The tail of a small drone has two propellers on one upright axis, one above and one below, each with its own geared motor. One part carries both drives and joins them to the frame. Datum: the rotor axis, at mid-height; x runs forward.

- Frame: two posts with screws of 1.4 mm at x = 42.6 and 64. The beam passes through a notch 12 mm wide, whose floor lies 4.8 mm below mid-height. The posts end 0.45 mm below mid-height. At x = 64 a cross wall, the bridge, also runs under the beam, with its top 3 mm below mid-height.
- Drives: motor axes at 4.8 mm above and below mid-height, pointing forward. Each motor is 8.5 x 20 mm, with its face at x = 8.4.
- Each rotor shaft runs in two flanged bushes, 3 mm across and 2.5 mm long, one in this part and one in the cover. The flange is 0.4 mm thick; in this part its outer face lies 0.18 mm nearer mid-height than the motor axis.
- Each drive is closed by a cover with 1.4 mm screws 10 mm to either side of the rotor axis and at x = 34, and a locating pin of 1.2 mm at x = -9.2.
- The motors need cooling air, and their leads run forward.
- Landing load: 1.8 N at the rotor axis.
- Nobody on the line can align the drives. 50,000 a year.

Two cradles back to back share one web, which makes an H-section 9.6 mm high and 11.9 mm wide. The mould parts through that web, so each half forms one complete cradle and no one has to align the drives.

The landing load bends the beam most at the rear screw: 1.8 x 42.6 = 77 N mm. The two side walls, about 0.9 mm thick, have a second moment of 133 mm⁴, so the stress is about 3 MPa. Polypropylene bears that easily and survives crashes.

Between the screws the bending falls to nothing, so the walls taper down toward the root. Low cross ribs beside each screw carry its pull from the 0.9 mm web into the walls. In each cradle, half saddles grip the motor and stops set its place along the axis. A boss holds the bush. A slot through the web lets air pass from one motor to the other.

CAD program (CadQuery, mm):

```python
"""Tail beam."""

import math
import cadquery as cq

TAIL_ROTOR_X = 104
TAIL_Z = 50.7  # midway between the two tail motors
WALL = 0.8
DRAFT = 0.7
TIGHT = 0.08
LEAD_IN = 0.2
PILOT_D = 1.1
PILOT_DEPTH = 3.7
PILOT_POINT = 0.8
CLEAR_D = 1.6
BOSS_R = 1.5
POD_R = 8.5
POD_H = 5.15
ARM_HALF = 5.85
POD_CROWN = 0.05
EAR_Y = 10
EAR_R = 1.55
ARM_SCREW_X = 34
COVER_SCREWS = [(0, -EAR_Y), (0, EAR_Y), (ARM_SCREW_X, 0)]
DOWEL_X, DOWEL_D, DOWEL_L = -9.2, 1.2, 1.4
MOTOR_D = 8.5
MOTOR_L = 20
MOTOR_FACE_X = 8.4
SADDLES_X, STOP_NOTCH_R, STOP_PLAY = (11, 25.5), 3, (0.05, 0.15)  # the can's face lies on the drafted front stop, and its play is behind it
AIR_SLOT = (12.5, 24, 2.8)
WHEEL_FOOT = -0.1
FOOT_FLOAT = 0.08
BUSH_D = 3
BUSH_FLANGE_T = 0.4
ROOM_H = POD_H - WALL
BEAM_WEB, BEAM_HALF, BEAM_POD_R = 0.9, ARM_HALF + 0.1, 8.55
TAIL_MOTOR_OFFSET = ROOM_H + BEAM_WEB / 2
RAIL_TOP = 47.7
POST_X = 61.4
BRIDGE_X = 40
BEAM_ROOT, BEAM_TAPER, BEAM_RIB_H, BEAM_RIB_X = 37.6, (42, 56.5), 1.5, 2
SLOPE = math.tan(math.radians(DRAFT))


def post(x, y, r, z0, z1):
    """A drafted boss or core pin of radius r at z1, thicker at z0."""
    height = z1 - z0
    return cq.Workplane(obj=cq.Solid.makeCone(r + height * SLOPE, r, height, cq.Vector(x, y, z0), cq.Vector(0, 0, 1)))


def block(outline, z0, z1, taper=DRAFT):
    """An outline at z0 drawn to z1, narrowing by the taper."""
    return cq.Workplane("XY", origin=(0, 0, z0)).polyline(outline).close().extrude(z1 - z0, taper=taper)


def oblong(x0, x1, half, y=0):
    return [(x0, y - half), (x1, y - half), (x1, y + half), (x0, y + half)]


def bore(x, y, d, z0, z1, lead=LEAD_IN, point=0):
    """A hole from its mouth at z0 down to z1, with a lead-in; point: the length of its core pin's tapered end."""
    r, depth = d / 2, z0 - z1
    end = [(r, point - depth), (r - LEAD_IN, -depth)] if point else [(r, -depth)]
    return (
        cq.Workplane("XZ", origin=(x, y, z0))
        .polyline([(0, 0), (r + LEAD_IN, 0), (r, -lead), *end, (0, -depth)])
        .close()
        .revolve(360, (0, 0, 0), (0, 1, 0))
    )


def pilot(x, y, z, depth=PILOT_DEPTH):
    """The hole for a tapping screw, from its mouth at z down."""
    return bore(x, y, PILOT_D, z, z - depth, point=PILOT_POINT)


def pod(inset, corner, length):
    """Half of a gear pod with its motor arm, standing on z = 0."""
    r, half, high = POD_R - inset, ARM_HALF - inset, POD_H - inset
    drum = (
        cq.Sketch()
        .polygon([(0, 0), (r, 0), (r - high * SLOPE, high), (0, high), (0, 0)])
        .vertices(">(1,1,0)")
        .fillet(corner - inset)
    )
    crown = high - POD_CROWN
    top = half - crown * SLOPE
    arm = (
        cq.Sketch()
        .polygon([(-half, 0), (half, 0), (top, crown), (-top, crown), (-half, 0)])
        .vertices(">Y")
        .fillet(corner - inset)
    )
    return (
        cq.Workplane("XZ")
        .placeSketch(drum)
        .revolve(360, (0, 0, 0), (0, 1, 0))
        .union(cq.Workplane("YZ").placeSketch(arm).extrude(length))
    )


def motor_room(corner, length):
    """The room in half a pod, with two saddles that grip the motor can and a stop at each of its ends."""
    stops = (MOTOR_FACE_X - WALL / 2 - STOP_PLAY[0], MOTOR_FACE_X + MOTOR_L + WALL / 2 + STOP_PLAY[1])
    room = pod(WALL, corner, length)
    for places, r in ((SADDLES_X, (MOTOR_D - TIGHT) / 2), (stops, STOP_NOTCH_R)):
        for x in places:
            notch = cq.Workplane("YZ", origin=(x, 0, 0)).circle(r).extrude(WALL, both=True)
            room = room.cut(block(oblong(x - WALL / 2, x + WALL / 2, ARM_HALF), 0, POD_H, -DRAFT).cut(notch))
    return room


def cradle_room(corner, length):
    """The room in the beam's half of a drive, below z = 0, with the bush's boss and the arm's screw boss."""
    bush_top = WHEEL_FOOT - FOOT_FLOAT - BUSH_FLANGE_T
    return (
        motor_room(corner, length)
        .mirror("XY")
        .cut(post(0, 0, BUSH_D / 2 + WALL, -POD_H, bush_top))
        .cut(post(ARM_SCREW_X, 0, BOSS_R, -POD_H, 0))
        .union(bore(0, 0, BUSH_D - TIGHT, bush_top, -ROOM_H, lead=1))
    )


def cradle_holes():
    return [
        *[pilot(x, y, 0) for x, y in COVER_SCREWS],
        bore(DOWEL_X, 0, DOWEL_D + 0.05, 0, -DOWEL_L - 0.3),
        block(oblong(*AIR_SLOT), -POD_H - 0.5, -2, 0),
    ]


def lugs(z0, z1):
    """The two screw ears and the dowel lug round a pod."""
    ears = (
        cq.Workplane("XY", origin=(0, 0, z0))
        .slot2D(2 * EAR_Y + 2 * EAR_R, 2 * EAR_R, 90)
        .extrude(z1 - z0, taper=DRAFT)
    )
    dowel_lug = (
        cq.Workplane("XY", origin=(DOWEL_X + 1, 0, z0))
        .slot2D(2 + 2 * BOSS_R, 2 * BOSS_R)
        .extrude(z1 - z0, taper=DRAFT)
    )
    return ears.union(dowel_lug)


BEAM_L, BEAM_CORNER = TAIL_ROTOR_X - BEAM_ROOT, WALL + 0.4


def make_tail_beam():
    """Two cradles back to back, in an H section."""
    screws, (low, high) = [TAIL_ROTOR_X - x for x in (BRIDGE_X, POST_X)], [TAIL_ROTOR_X - x for x in BEAM_TAPER]
    beam = (
        post(0, 0, BEAM_POD_R, 0, TAIL_MOTOR_OFFSET)
        .union(block(oblong(0, BEAM_L, BEAM_HALF), 0, TAIL_MOTOR_OFFSET))
        .union(lugs(0, TAIL_MOTOR_OFFSET))
    )
    for cavity in (cradle_room(BEAM_CORNER, BEAM_L + 1), *cradle_holes()):
        beam = beam.cut(cavity.translate((0, 0, TAIL_MOTOR_OFFSET)))
    beam = beam.union(beam.mirror("XY"))
    # the flanges run out toward the root, the lower ones onto the bridge
    for way, z in ((1, BEAM_WEB / 2 + BEAM_RIB_H), (-1, RAIL_TOP - TAIL_Z)):
        edge = way * (TAIL_MOTOR_OFFSET + 0.1)
        beam = beam.cut(
            cq.Workplane("XZ")
            .polyline([(high, edge), (low, z), (BEAM_L + 0.1, z), (BEAM_L + 0.1, edge)])
            .close()
            .extrude(POD_R, both=True)
        )
    for x in [x + way * BEAM_RIB_X for x in screws for way in (-1, 1)]:  # ribs carry the screws' pull to the flanges
        beam = beam.union(block(oblong(x - WALL / 2, x + WALL / 2, BEAM_HALF - WALL / 2), 0, BEAM_WEB / 2 + BEAM_RIB_H))
    return beam.cut(
        cq.Workplane("XY")
        .pushPoints([(x, 0) for x in screws])
        .circle(CLEAR_D / 2)
        .extrude(BEAM_WEB, both=True)
    )


result = make_tail_beam()
```
